Where a robot's neck rises from its top deck, the pan servo stands bare. This part hides it from the front. Two are made a year.

Measured from the pan axis and the deck's top face:

- The servo is 33.5 mm wide, reaches 14 mm forward and 45 mm back, and is 44 mm high. Its plugs are behind the axis.
- A plate turns above it by 80 degrees each way. The lowest screw heads under that plate are 45 mm above the deck.
- The deck is 6 mm thick, with a 3.4 mm hole 44 mm to each side of the axis, reached from below.
- Openings in the deck begin 68 mm ahead of the axis and, for the head's cables, 10 mm behind it. Keep both free.
- It carries no load beyond a touch, and is in plain view.

This is a visible cover with sloping sides, needed twice a year, so it is printed in PA12 and needs no mould.

It is a three-sided shell, open at the top, bottom and back. Measured level, its wall is 2.5 mm thick at 18 mm above the deck. It is thicker toward the foot, and thins to between 1 and 1.5 mm at the upper front, which can still be printed in PA12 and is enough for a touch. The sides end 8 mm behind the axis, which leaves the cable openings and the servo's plugs free. At the deck it reaches 62 mm forward, short of the front opening. It narrows from 124 mm wide at the foot to 80 mm at the top, with rounded front corners.

The height of 42 mm leaves 3 mm under the turning screw heads. At the foot the slope ends on an upright rim of 1.5 mm, so the visible edge isn't sharp.

Inside, a 9 mm high block on each side has a 2.3 mm pilot hole. A tapping screw comes up through the deck, so no fixing shows.

The part in CadQuery (millimetres):

```python
"""Collar."""

import cadquery as cq

BOTH = (-1, 1)
PILOT = 2.3  # for 2.9 tapping screws in printed nylon
NECK_Y = 0  # the pan axis
COLLAR_SCREWS = [(side * 44, NECK_Y) for side in BOTH]
COLLAR_LAND = 1.5  # the slope ends on an upright rim


def outline(z, half, front, wall=0):
    """A section of the collar, rounded at the front."""
    x, y0, y1 = half - wall, NECK_Y + front + wall, NECK_Y + 8 + wall
    r = 26 - wall
    return (
        cq.Workplane("XY", origin=(0, 0, z))
        .moveTo(x, y0 + r)
        .lineTo(x, y1)
        .lineTo(-x, y1)
        .lineTo(-x, y0 + r)
        .tangentArcPoint((-x + r, y0), relative=False)
        .lineTo(x - r, y0)
        .tangentArcPoint((x, y0 + r), relative=False)
        .close()
    )


def hood(wall=0):
    """The sloping body, drawn in by the wall."""
    rows = ((-wall if wall else COLLAR_LAND, 62, -62), (18, 50, -44), (42 + wall, 40, -30))
    sections = [outline(z, half, front, wall).val() for z, half, front in rows]
    return cq.Workplane(obj=cq.Solid.makeLoft(sections))


land = outline(0, 62, -62).extrude(COLLAR_LAND)
collar = hood().union(land).cut(hood(2.5))

# screw blocks
blocks = (
    cq.Workplane("XY")
    .pushPoints([(side * 46.75, NECK_Y) for side in BOTH])
    .box(15.5, 10, 9, centered=(True, True, False))
)
pilots = cq.Workplane("XY").pushPoints(COLLAR_SCREWS).circle(PILOT / 2).extrude(9)
collar = collar.union(blocks).cut(pilots)

result = collar
```
